In an edgebanding head, tape 0.4 to 3 mm thick stands on edge and leaves a store along one lane, then has to be turned back into a second lane 156 mm away; this guide starts the turn and leads the tape to the second lane's rollers. New tape arrives from outside along the first lane, in the opposite direction, and must push past the guide's end, which closes again behind it. Whatever the tape's thickness, the store's rollers hold its inner face, the one toward the second lane, 0.2 mm inside the first lane's middle. The guide is held on the outer face of a block midway between the lanes, by two M4 threads 20 mm apart and 6.25 mm above the floor, together with a stiff sheet that backs it from outside, while the tape's lower edge runs at 12.5 mm; 30 are needed a year.

One piece has to be a firm curve for tape from the store and a soft flap for tape from outside. A strip of hard 301 spring steel, 0.5 mm thick, can be both, as the sheet behind it takes the tape's outward push. It is laser-cut and rolled.

The tape slides along the strip's inner face, through 90 degrees and then 70 degrees at a radius of 40 mm, with a straight run between. The strip is 40 mm high and starts below the tape's lower edge, so the edge can't slip under it.

The first curve ends free in the store's lane, with its inner face 3.3 mm outside the lane's middle. The outer face of 3 mm tape runs 3 - 0.2 = 2.8 mm outside it, and so clears the strip's end by 0.5 mm. With the end only 1.5 mm out, tape thicker than 1.7 mm would run onto it, and 3 mm tape would reach 1.3 mm too far. The designer of the sheet behind the strip is asked to move that sheet's curve out by 1.8 mm, to follow this one.

New tape pushes the flap aside by 4 mm. Over 63 mm of free length that bends it with 1.5 x 193,000 x 0.5 x 4 / 63² = 146 N/mm², far below what hard 301 springs back from.

A tab 40 mm long reaches down from the straight run and takes the two screws below the tape's path.

The model, in FreeCAD:

```python
"""Tape turn. Its free end is a flap: tape from outside pushes past it, and tape from the store is turned by it.

The floor is at z = -120; the middles of the lanes are at y = 125 (store) and y = -31."""

import math
import FreeCAD as App
import Part
from FreeCAD import Vector

RIGHT = Vector(1, 0, 0)
SIDES = (-1, 1)
CLEARANCE = {3: 3.4, 4: 4.5, 5: 5.5, 6: 6.6, 8: 9, 10: 11, 12: 13.5, 16: 17.5}
HEAD_GAP = 120
TAPE_Y = -31
TAPE_T = 1
TAPE_WAY = (12.5, 77.5)
STORE_FEED_AT = (165, 125)
TURN_X, TURN_R, TURN_T, TURN_Z, TURN_END, FLAP_DIP = 222, 40, 0.5, (-112, -72), 70, 3.3  # the strip that leads the tape from the store round to the feed; its free end stands clear of tape 3 thick
TURN_BLOCK = (16, 60)
TURN_BACK_T = 2


def mid(pair):
    return (pair[0] + pair[1]) / 2


def span(pair):
    return pair[1] - pair[0]


def about(size, middle=0):
    return (middle - size / 2, middle + size / 2)


def block(x, y, z):
    return Part.makeBox(span(x), span(y), span(z), Vector(x[0], y[0], z[0]))


def strip_side(r, upper, lower, end):
    """One side of the strip, bent at radius r about the upper and lower centres: its edges and its two end points."""
    def on_bend(centre, angle):
        return centre + Vector(r * math.cos(angle), r * math.sin(angle), 0)

    a, b = upper + Vector(-2, r, 0), upper + Vector(0, r, 0)
    c, d = on_bend(upper, 0), on_bend(lower, 0)
    e = on_bend(lower, -end)
    f = e + Vector(-2 * math.sin(end), -2 * math.cos(end), 0)
    edges = [
        Part.LineSegment(a, b).toShape(),
        Part.Arc(b, on_bend(upper, math.pi / 4), c).toShape(),
        Part.LineSegment(c, d).toShape(),
        Part.Arc(d, on_bend(lower, -end / 2), e).toShape(),
        Part.LineSegment(e, f).toShape(),
    ]
    return edges, a, f


x, top, end = TURN_X + TURN_R, STORE_FEED_AT[1] + TAPE_T / 2 + FLAP_DIP - TURN_T, math.radians(TURN_END)
middle = mid((TAPE_Y, STORE_FEED_AT[1]))

upper = Vector(TURN_X, top - TURN_R, TURN_Z[0])
lower = Vector(TURN_X, TAPE_Y + TURN_R, TURN_Z[0])
inner, inner_start, inner_end = strip_side(TURN_R, upper, lower, end)
outer, outer_start, outer_end = strip_side(TURN_R + TURN_T, upper, lower, end)
free_end = Part.LineSegment(inner_end, outer_end).toShape()
store_end = Part.LineSegment(outer_start, inner_start).toShape()
section = Part.Face(Part.Wire(inner + [free_end] + outer[::-1] + [store_end]))
strip = section.extrude(Vector(0, 0, span(TURN_Z)))

tab = block((x, x + TURN_T), about(TURN_BLOCK[1] - 20, middle), (1 - HEAD_GAP, TURN_Z[0]))
p = strip.fuse(tab).removeSplitter()

for side in SIDES:
    seat = Vector(x, middle + side * 10, TAPE_WAY[0] / 2 - HEAD_GAP)
    p = p.cut(Part.makeCylinder(CLEARANCE[4] / 2, TURN_T + TURN_BACK_T, seat, RIGHT))

result = p.removeSplitter()
Part.show(result)
```
